Each flank of a delivery robot's chassis is a 3 mm aluminium sheet whose edge hands and ankles meet. This part gives that edge a blunt, rounded lip on the outside. With x forward from mid-wheelbase and z up from the ground, the sheet's outline rises at x = -322 from z = 88, turns a corner of radius 40, runs level at z = 212 and ends in a half-round nose of radius 62 about (283, 150). The tyres' inner faces stand 23 mm outside the sheet, and two round drive seats, 88 mm across, sit on it at x = ±255, z = 120. The lip takes knocks and rain but no working load. 200 are needed a year.

Only knocks act on the lip, so I make it hollow. A 16 x 12 mm tube with 1.5 mm walls weighs about 0.15 kg over its 845 mm; a solid bar of that outline would weigh 0.39 kg. The 6063 is bent soft and aged afterwards, and it welds to the aluminium flank. Corners of radius 5 make it blunt, and leave a 6 mm flat to lie against the sheet.

The tube's outer edge follows the outline, so its middle line bends at radius 32 at the tail and 54 round the nose. Standing 12 mm proud, it leaves 11 mm to the tyres. At the tail it passes the drive seat with 7 mm. Round the nose I stop after 155 degrees, just under 5 mm from the front seat; carried on to the underside, it would run into it. All bends lie in one plane and the section is symmetrical, so one part serves both flanks.

The model, in CadQuery:

```python
"""Edge rail. The rounded lip that runs up the tail, along the top and round the nose; a flat-sided tube"""

import math

import cadquery as cq

FLOOR_Z = 88
TOP_Z = 212
NOSE_X = 283
NOSE_R = (TOP_Z - FLOOR_Z) / 2
TAIL_X, TAIL_R = -322, 40
RAIL_W, RAIL_H, RAIL_R, RAIL_WALL, RAIL_WRAP = 12, 16, 5, 1.5, 155

tail, top = TAIL_X + RAIL_H / 2, TOP_Z - RAIL_H / 2
tail_bend, nose_bend = TAIL_R - RAIL_H / 2, NOSE_R - RAIL_H / 2
wrap = math.radians(RAIL_WRAP)

run = (
    cq.Workplane("XZ")
    .moveTo(tail, FLOOR_Z)
    .lineTo(tail, top - tail_bend)
    .tangentArcPoint((tail + tail_bend, top), relative=False)
    .lineTo(NOSE_X, top)
    .tangentArcPoint(
        (NOSE_X + nose_bend * math.sin(wrap), top - nose_bend * (1 - math.cos(wrap))),
        relative=False,
    )
)

bore = (
    cq.Sketch()
    .rect(RAIL_H - 2 * RAIL_WALL, RAIL_W - 2 * RAIL_WALL)
    .vertices()
    .fillet(RAIL_R - RAIL_WALL)
    .reset()
)
section = (
    cq.Sketch()
    .rect(RAIL_H, RAIL_W)
    .vertices()
    .fillet(RAIL_R)
    .reset()
    .face(bore, mode="s")
)

rail = cq.Workplane("XY", origin=(tail, 0, FLOOR_Z)).placeSketch(section).sweep(run)

result = rail
```
